A gearmotor has to drive a bought model-car wheel, and this part joins them. Take distances outward from the gearbox face.

The shaft is 4 mm round and ends at 12.5. Its last 8 mm has a flat, 1.5 mm from the centre. Two motor screw heads, 5.6 mm across and 17 mm apart, stand up to 5.4 on either side of the shaft. The wheel has a 12 mm hexagon socket, 5.5 deep, whose floor must sit at 23.5. An M4 screw comes through that floor from outside and reaches 6.8 further in.

Peak torque is 0.29 N m, in both directions. A hand leaning on the robot can put 87 N on the tyre, whose middle is at 19.5. Wheels come off for repair with a screwdriver and a hexagon key. The robot is used indoors, and we need 600 pieces a year.

Length follows from the two ends: starting at 5.5, just clear of the screw heads, and ending at the socket's floor at 23.5 gives 18 mm. I turn it from 12 mm brass hexagon, so the driving flats come with the bar.

The outer 6 mm stays hexagonal. That is 0.5 more than the socket's depth, so the wheel seats on its floor and not on the step. A 1.2 mm lead helps it in. The rest is turned to 11 mm diameter, which leaves a 3.5 mm wall for a thread.

The bore is 4 mm: the shaft fills 7 mm of it from inside, and the outer end, drawn at the thread's nominal size, is tapped M4 for the wheel's screw. An M3 set screw hole, 3.5 mm from the inner end, meets the shaft's flat. The torque is about 48 N at the hexagon; the hand bends the hub by only 87 x 7 / 128 mm³ = 5 MPa.

The part in CadQuery (millimetres):

```python
"""Hub. Origin on the axis at its inner end, 5.5 from the gearbox face; z points outward."""

import math

import cadquery as cq

HUB_AF, HUB_D, HUB_L, HUB_HEX_L, HUB_BORE = 12, 11, 18, 6, 4  # 12 mm model-car wheel hexagon
HUB_SET_Z = 3.5
HUB_CHAMFER = 0.4
HUB_LEAD = 1.2
M3 = 3


def hexagon(af):
    return cq.Workplane("XY").polygon(6, af / math.cos(math.pi / 6))


def turned(points):
    """A section of (radius, z) corners, to be revolved about z."""
    return cq.Workplane("XZ").polyline(points).close()


neck = HUB_L - HUB_HEX_L
profile = turned([
    (HUB_BORE / 2 + 0.3, 0),
    (HUB_D / 2 - HUB_CHAMFER, 0),
    (HUB_D / 2, HUB_CHAMFER),
    (HUB_D / 2, neck - 0.4),
    (HUB_D / 2 + 0.12, neck - 0.12),
    (HUB_D / 2 + 0.4, neck),
    (HUB_AF / 2 + 1, neck),
    (HUB_AF / 2 + 1, HUB_L - HUB_LEAD),
    (HUB_AF / 2 + 1 - HUB_LEAD, HUB_L),
    (HUB_BORE / 2 + 0.3, HUB_L),
    (HUB_BORE / 2, HUB_L - 0.3),
    (HUB_BORE / 2, 0.3),
])
set_screw = cq.Workplane("YZ").center(0, HUB_SET_Z).circle(M3 / 2).extrude(HUB_D)

hub = (
    hexagon(HUB_AF)
    .extrude(HUB_L)
    .intersect(profile.revolve(360, (0, 0, 0), (0, 1, 0)))
    .cut(set_screw)
)

result = hub
```
